At the idler end of a 3D printer's axis, two ball bearings, 13 x 5 mm on M4 screws with 0.8 mm washers, must guide an upright 8 mm rod sideways only, with a few newtons of load and no play. The piece that holds them stands on a bracket's top face; from there and from the rod's axis, M4 bolts pass through the bracket 8.8 mm outboard, at 35.5 mm to either side, and two round ridges of 4 mm radius, 3 mm high, run along the axis at 26 mm to either side. It may rise 45 mm and spread 45 mm to either side. Production is 50 a year, for use indoors.

Guiding sideways only means one roller on each side of the rod, 10.5 mm from its axis. To lose the play, something must press them together, so I make the piece a fork. Each tine carries one roller, 26.5 mm up, and a cross screw at 33 mm draws the tines in.

That screw would hit the rod if the fork stood round it. The plate therefore stands beside the rod, centred on the bracket's bolts, with the rollers on its inner face. At 11 mm thick it leaves 3.3 mm to the middle of the rollers: a washer and half a bearing. A shallow round relief in the base clears the rod.

The base is 14 mm high and 82 mm wide. Grooves in its underside fit the ridges and locate it.

I print it in ABS, lying on its side. The tines then bend along the layers; printed upright, each pull of the cross screw would try to split them.

The model, in build123d:

```python
"""Two-roller Z plate. z counts from the bracket's top face, x from the line of the bracket's bolts; the upright rod's axis is at x = 8.8."""

from build123d import *

ROD_D = 8
ROD_Y = 26
Z_ROD_HOLE = 10  # round the printer's upright 8 mm guide rods
GUIDE_OFFSET = 30  # Mendel Z base, at both ends: from the lift screw to its upright guide rod
M4_HOLE = 4.4
LEAD_IN = 0.4
WASHER_T = 0.8
ROLLER_D, ROLLER_W = 13, 5  # 624 bearing
ROLLER_REACH = (ROD_D + ROLLER_D) / 2  # from a rod's axis to its roller's
ROLLER_SEAT = ROLLER_W / 2 + WASHER_T  # from a roller's middle to the face that it is bolted to
BRACKET_W = 82
RIDGE_H = 3
IDLER_LIFT_X = -188
IDLER_GUIDE_X, TWIN_T, TWIN_BASE, TWIN_H = IDLER_LIFT_X - GUIDE_OFFSET, 11, 14, 39
TWIN_LUG_Y, TWIN_ROLLER_Z, TWIN_GRIP_Z, TWIN_BOLT_Y = (5.5, 18), 26.5, 33, 35.5
TWIN_X = IDLER_GUIDE_X - ROLLER_SEAT - TWIN_T / 2
X, Y, Z = Vector(1, 0, 0), Vector(0, 1, 0), Vector(0, 0, 1)
SIDES = (-1, 1)
ON_BASE = (Align.CENTER, Align.CENTER, Align.MIN)


def frame(at, way, across=None):
    """A place whose z points along way, and whose x points along across if that is given."""
    return Plane(at, x_dir=across or (Z if abs(way.X) > 0.1 else X), z_dir=way).location


def pocket(at, way, depth, d):
    with Locations(frame(at, way)):
        Cylinder(d / 2, depth, align=ON_BASE, mode=Mode.SUBTRACT)


def lead_in(at, way, d):
    with Locations(frame(at, way)):
        Cone(d / 2 + LEAD_IN, d / 2 - LEAD_IN, 2 * LEAD_IN, align=ON_BASE, mode=Mode.SUBTRACT)


def hole(at, way, depth, d=M4_HOLE):
    """A through hole with a lead-in at both mouths."""
    pocket(at, way, depth, d)
    lead_in(at, way, d)
    lead_in(Vector(at) + way * depth, -way, d)


def along_rod(y, z, length, x=0, mode=Mode.SUBTRACT, d=ROD_D):
    with Locations((x, y, z)):
        Cylinder(d / 2, length, rotation=(0, 90, 0), mode=mode)


def two_roller_plate(foot, sole=0, wing=TWIN_BASE):
    """A fork with two opposed rollers; the cross screw draws it together and sets their grip."""
    inner, outer = TWIN_LUG_Y
    half = [*foot, (outer + 3, TWIN_BASE), (outer, TWIN_BASE + 3), (outer, TWIN_H - 2),
            (outer - 3, TWIN_H), (inner, TWIN_H), (inner, TWIN_BASE - 2), (inner - 2, TWIN_BASE - 4)]
    with BuildPart() as plate:
        with BuildSketch(Plane.YZ):
            Polygon(*half, *[(-y, z) for y, z in reversed(half)], align=None)
        extrude(amount=TWIN_T / 2, both=True)
        pocket((IDLER_GUIDE_X - TWIN_X, 0, 0), Z, TWIN_BASE, Z_ROD_HOLE)
        for side in SIDES:
            hole((0, side * TWIN_BOLT_Y, sole), Z, wing - sole)
            hole((-TWIN_T / 2, side * ROLLER_REACH, TWIN_ROLLER_Z), X, TWIN_T)
            hole((0, side * inner, TWIN_GRIP_Z), Y * side, outer - inner)
    return plate.part


end = BRACKET_W / 2
plain = two_roller_plate([(end, 0), (end, TWIN_BASE - 1), (end - 1, TWIN_BASE)])
with BuildPart() as plate:
    add(plain)
    for side in SIDES:
        along_rod(side * ROD_Y, RIDGE_H - ROD_D / 2, TWIN_T)

result = plate.part
```
